- Carries two fans that blow warm air out of a machine's electrical cabinet, through a filter in the rear panel.
- Fans: 120 mm square, 38 mm deep, 250 g each, screw holes on a 105 mm square. They sit on the cabinet side.
- Filter: one mat, 410 × 116 mm. Its near face lies 4.5 mm in front of the rear faces of the frame's posts.
- Posts: 30 mm square steel tube with 5 mm corner radii, 508 mm apart inside.
- Datum for height: the filter's centre. A cross rail begins 70.5 mm above it.
- Air must not slip back past the fans into the cabinet.
- Fans are replaced from the cabinet side, with no access behind.
- 50 a year.

With no access from behind, the fan screws need threads in the plate itself. At 4 mm thickness, S235 holds an M4 thread over more than five turns, so no nuts are used. The plate is laser cut and tapped, then welded between the posts and coated with the frame.

It is 508 × 136 mm. That fills the width between the posts and covers the filter's 116 mm with 10 mm to spare above and below. Its rear face stands 0.5 mm from the filter, so little air can turn back between them.

Two 114 mm holes lie 120 mm either side of the middle. Both fans then blow within the filter's width, and 17 mm of metal remains between each hole and the screws' centres.

The part in FreeCAD (millimetres):

```python
"""Fan plate.

x runs from the middle between the posts, y to the rear, z up from the machine's floor.
The filter's centre lies at z = 1678, the posts' rear faces at y = 1684.
"""

import FreeCAD as App
import Part
from FreeCAD import Vector

Y = Vector(0, 1, 0)


def span(size, middle=0):
    return middle - size / 2, middle + size / 2


def drill(shape, points, way, d, depth):
    return shape.cut([Part.makeCylinder(d / 2, depth, p, way) for p in points])


WIDTH = 600
DEPTH = 1700
SIDE = WIDTH / 2
RETURN = 16
FAN_SIZE = 120
FAN_X = 120
VENTS_Z = (1130, 1678)
TUBE = 30
TUBE_R = 5
CAGE_X = SIDE - RETURN - TUBE / 2
CAGE_IN = CAGE_X - TUBE / 2
REAR_POST_Y = DEPTH - RETURN - TUBE / 2
BOARD_T = 4
FAN_PLATE_Y = REAR_POST_Y + TUBE / 2 - TUBE_R - BOARD_T
FANS = [Vector(side * FAN_X, FAN_PLATE_Y, VENTS_Z[1]) for side in (-1, 1)]
FAN_SCREWS = [fan + Vector(x, 0, z) for fan in FANS for x in span(105) for z in span(105)]
FAN_SCREW_D = 4

height = FAN_SIZE + 16
plate = Part.makeBox(2 * CAGE_IN, BOARD_T, height, Vector(-CAGE_IN, FAN_PLATE_Y, VENTS_Z[1] - height / 2))
plate = drill(plate, FANS, Y, FAN_SIZE - 6, BOARD_T)
plate = drill(plate, FAN_SCREWS, Y, FAN_SCREW_D, BOARD_T)

result = plate
Part.show(result)
```
